- Tool flange of a 235 kg robot. Datum: the reducer's output face; z forward, 0° to one side.
- Outer face at z = 24, to ISO 9409-1-160-11-M12: Ø200, recess Ø100 H7, eleven M12 and one Ø12 H7 hole on Ø160.
- Reducer: output plate Ø132 with nine M10 threads, 17 deep, on Ø78, at 30°, 60° and 90° and again after 120° and 240°. A Ø6 pin on Ø116 at 0°.
- An M16 oil plug with a Ø21 collar sits in the plate's centre and must stay reachable.
- Behind the disc, fixed screw heads reach forward to z = −8 and out to radius 86. The fixed flange is at z = −14. Keep spatter off both.
- An 8 mm gauge pin enters the rim at 90°, z = 14.
- Peak torque 1,750 Nm about the axis.
- 2,000 robots a year, one each.

The standard fixes the front and the reducer fixes the back, with 24 mm between them and 16 mm under the recess. Nine M10 heads must sink into that.

At peak torque each screw carries 1,750 / 0.039 / 9 = 5 kN by friction, so at 0.12 it needs 42 kN of clamp. The counterbores are 10.5 mm deep and leave 5.5 mm under each head. That floor lies on the output plate, so the head squeezes it. Under the head's bearing ring, 14.6 mm outside and 11 mm inside, the pressure is 42,000 / (π/4 × (14.6² − 11²)) = 580 MPa. Aluminium or iron would be poor there, so the disc is 42CrMo4, forged and turned on both sides.

A 4 mm deep pilot, 132.06 mm across, centres it on the output plate, and the small pin clocks it. The central hole is 24 mm, so the oil plug comes out with the disc in place.

A skirt reaches back to z = −12, with a 183 mm bore. It passes outside the screw heads and stops 2 mm short of the fixed flange, which shields the gap from spatter.

The part in CadQuery (millimetres):

```python
"""Tool disc. z counts from the wrist centre, 176 mm behind the reducer's output face."""

import math
import cadquery as cq


def polar(radius, angle):
    return radius * math.cos(math.radians(angle)), radius * math.sin(math.radians(angle))


def evenly(count, first=0):
    return [first + 360 * k / count for k in range(count)]


def thrice(*angles):
    return [third + a for third in evenly(3) for a in angles]


def ring(circle, angles):
    return [polar(circle / 2, a) for a in angles]


HAND = 200
LEAD_IN = 0.8
PLAY = 0.06
DRILL_POINT = 0.182
DOWEL, ZERO_PIN = (6, 18), 8
TAP_DRILL = 10.3  # M12

RV6_PLATE = 132
RV6_FACE = 176
DISC_D, DISC_RECESS, DISC_SKIRT = 200, (100, 8), 164  # ISO 9409-1-160-11-M12


def reamed(d, depth):
    """The metal that a reamed hole takes away, with its mouth at the origin and its point down."""
    r, drill, deep = d / 2, d - 0.2, depth + 0.5
    return (
        cq.Workplane("XZ")
        .polyline([(0, 2), (r, 2), (r, -depth), (drill / 2, -depth), (drill / 2, -deep), (0, -deep - drill * DRILL_POINT)])
        .close()
        .revolve(360, (0, 0), (0, 1))
    )


DISC_OUTSIDE = [(DISC_D / 2 - 2, HAND), (DISC_D / 2, HAND - 2), (DISC_D / 2, 182), (DISC_D / 2 - 4, 178), (DISC_D / 2 - 4, DISC_SKIRT + 1), (DISC_D / 2 - 5, DISC_SKIRT)]
DISC_BEHIND = [(91.5, DISC_SKIRT), (91.5, RV6_FACE - 4), ((RV6_PLATE + PLAY) / 2 + 0.5, RV6_FACE - 4), ((RV6_PLATE + PLAY) / 2, RV6_FACE - 3.5), ((RV6_PLATE + PLAY) / 2, RV6_FACE), (12, RV6_FACE)]
DISC_AHEAD = [(DISC_RECESS[0] / 2 + LEAD_IN, HAND), (DISC_RECESS[0] / 2, HAND - LEAD_IN), (DISC_RECESS[0] / 2, HAND - DISC_RECESS[1]), (12, HAND - DISC_RECESS[1])]

disc = (
    cq.Workplane("XZ")
    .polyline(DISC_OUTSIDE + DISC_BEHIND + DISC_AHEAD[::-1])
    .close()
    .revolve(360, (0, 0), (0, 1))
)

# carrier screws
disc = (
    disc.copyWorkplane(cq.Workplane("XY", origin=(0, 0, HAND - DISC_RECESS[1])))
    .pushPoints(ring(78, thrice(30, 60, 90)))
    .cboreHole(11, 18, 10.5)
)

# tool screws: thread 25 deep, tap drill right through
disc = (
    disc.copyWorkplane(cq.Workplane("XY", origin=(0, 0, HAND)))
    .pushPoints(ring(160, evenly(12, 90)[1:]))
    .cboreHole(TAP_DRILL, 12, 25)
)

# tool dowel
disc = disc.cut(reamed(12, 25).translate((0, 80, HAND)))

# A diamond pin clocks each reducer to both of its links.
disc = disc.cut(
    reamed(DOWEL[0], DOWEL[1] / 2 + 0.5)
    .rotate((0, 0, 0), (1, 0, 0), 180)
    .translate((116 / 2, 0, RV6_FACE))
)

# Each joint has a zero mark in both of its links. They line up when the axis stands at zero,
# and only then do the two pins of the calibration gauge go in.
disc = disc.cut(
    reamed(ZERO_PIN, ZERO_PIN)
    .rotate((0, 0, 0), (1, 0, 0), -90)
    .translate((0, DISC_D / 2, HAND - 10))
)

result = disc
```
